The large gear of a solar toy's single reduction sits on a plain 2 mm axle and turns at about 270 rpm. It must pass 2.5 mN·m at the start without slipping.

Its partner is a 10-tooth pinion, module 0.5, 20° pressure angle, profile shift +0.4, tip radius 3.2 mm, root radius 1.93 mm. The ratio is 6:1 and the axes are 17.73 mm apart, though play and tolerances may move that by some 0.2 mm either way.

Along the axle, zero is the end of a 5 mm sleeve that the gear is pushed against. The pinion's teeth reach from -3.8 to +3.2 mm. A wheel's hub begins at +6.2 mm. The deck's edge is at -2.3 mm and reaches down into the gear's height, so nothing may stand out on that side. The floor is 35.5 mm below the axle.

It runs dry and is fitted by hand. Please plan for 100,000 a year.

The ratio calls for 60 teeth. Light load and dry running suit moulded acetal: at the tooth the force is only about 2.5 / 15 = 0.17 N, so a 2 mm face is plenty.

The centre distance may wander, so I make the teeth long, with an addendum of 1.35 modules and a shift of -0.3. The tip radius is 15.53 mm and the root radius 14.18 mm. The teeth still overlap when the axes move apart. Moving 0.2 mm closer takes up about 2 × tan 20° × 0.2 = 0.15 mm of backlash, which is all there is, so that limit needs a test.

The side toward the sleeve is flat. A 5.5 mm hub stands 1.5 mm out of the other side, with a 0.6 mm fillet at its foot, and ends 2.7 mm short of the wheel's hub. It lengthens the bore to 3.5 mm. Most of that is a 2.03 mm guide, which keeps the gear from wobbling; the last 1.1 mm is 1.94 mm and grips. The gate's scar sits in a shallow dimple at 6 mm radius, outside the sleeve.

CAD program (CadQuery, mm):

```python
"""Spur gear. The axle enters the flat side, on z = 0."""

import cadquery as cq
from math import acos, cos, degrees, pi, radians, sin, tan

PUSH_D = 1.94  # grips a rod
GUIDE_D = 2.03  # a hub slides on this part of its bore, which keeps it square
GEAR_GRIP = 1.1
LEAD_IN = 0.3
DRAFT = 1
DIMPLE_D, DIMPLE_H = 2.2, 0.3  # sinks the scar of a gate
MODULE, PRESSURE_ANGLE = 0.5, 20
GEAR_TEETH, GEAR_T, GEAR_DIMPLE_R = 60, 2, 6
GEAR_FORM = (-0.3, 1.35, 1.35)
GEAR_HUB_D, GEAR_HUB_L, GEAR_HUB_FILLET = 5.5, 1.5, 0.6


def polar(radius, angle):
    return radius * cos(radians(angle)), radius * sin(radians(angle))


def push_bore(grip, mouth, end, lead_in=LEAD_IN):
    """A hub's bore along Z, to be subtracted: a lead-in, a guide, and at the far end a short length that grips."""
    way = 1 if end > mouth else -1
    tight = end - way * grip
    entry = [(0, mouth), (GUIDE_D / 2 + lead_in, mouth), (GUIDE_D / 2, mouth + way * lead_in), (GUIDE_D / 2, tight - way * LEAD_IN)]
    return (
        cq.Workplane("XZ")
        .polyline([*entry, (PUSH_D / 2, tight), (PUSH_D / 2, end), (0, end)])
        .close()
        .revolve(360, (0, 0, 0), (0, 1, 0))
    )


def dimple(x, z):
    """The hollow round a pin-point gate in a face that looks down, to be subtracted."""
    return cq.Workplane(obj=cq.Solid.makeCone(DIMPLE_D / 2, DIMPLE_D / 2 - DIMPLE_H, DIMPLE_H, pnt=cq.Vector(x, 0, z)))


def gear_outline(teeth, shift, addendum, dedendum):
    """Involute teeth with round roots; the first tooth points along X."""
    alpha, pitch_r, step = radians(PRESSURE_ANGLE), MODULE * teeth / 2, 360 / teeth
    base_r, tip_r, root_r = pitch_r * cos(alpha), pitch_r + MODULE * (addendum + shift), pitch_r - MODULE * (dedendum - shift)
    thick = MODULE * (pi / 2 + 2 * shift * tan(alpha))
    start_r = max(base_r, root_r + 0.3 * MODULE)
    flank = []
    for k in range(5):
        radius = start_r + (tip_r - start_r) * (k / 4) ** 1.5
        roll = acos(min(base_r / radius, 1))
        flank.append((radius, degrees(thick / 2 / pitch_r + tan(alpha) - alpha - tan(roll) + roll)))
    outline = cq.Workplane("XY").moveTo(*polar(start_r, -flank[0][1]))
    for middle in (k * step for k in range(teeth)):
        rising, falling = ([polar(radius, middle + side * half) for radius, half in flank] for side in (-1, 1))
        outline = (
            outline.spline(rising[1:], includeCurrent=True)
            .threePointArc(polar(tip_r, middle), falling[-1])
            .spline(falling[-2::-1], includeCurrent=True)
            .threePointArc(polar(root_r, middle + step / 2), polar(start_r, middle + step - flank[0][1]))
        )
    return outline.close()


hub = cq.Workplane("XY", origin=(0, 0, GEAR_T)).circle(GEAR_HUB_D / 2).extrude(GEAR_HUB_L, taper=2 * DRAFT)

gear = (
    gear_outline(GEAR_TEETH, *GEAR_FORM)
    .extrude(GEAR_T)
    .union(hub)
    .edges(cq.selectors.NearestToPointSelector((0, 0, GEAR_T)))
    .fillet(GEAR_HUB_FILLET)
    .cut(push_bore(GEAR_GRIP, 0, GEAR_T + GEAR_HUB_L))
    .cut(dimple(GEAR_DIMPLE_R, 0))
)

result = gear
```
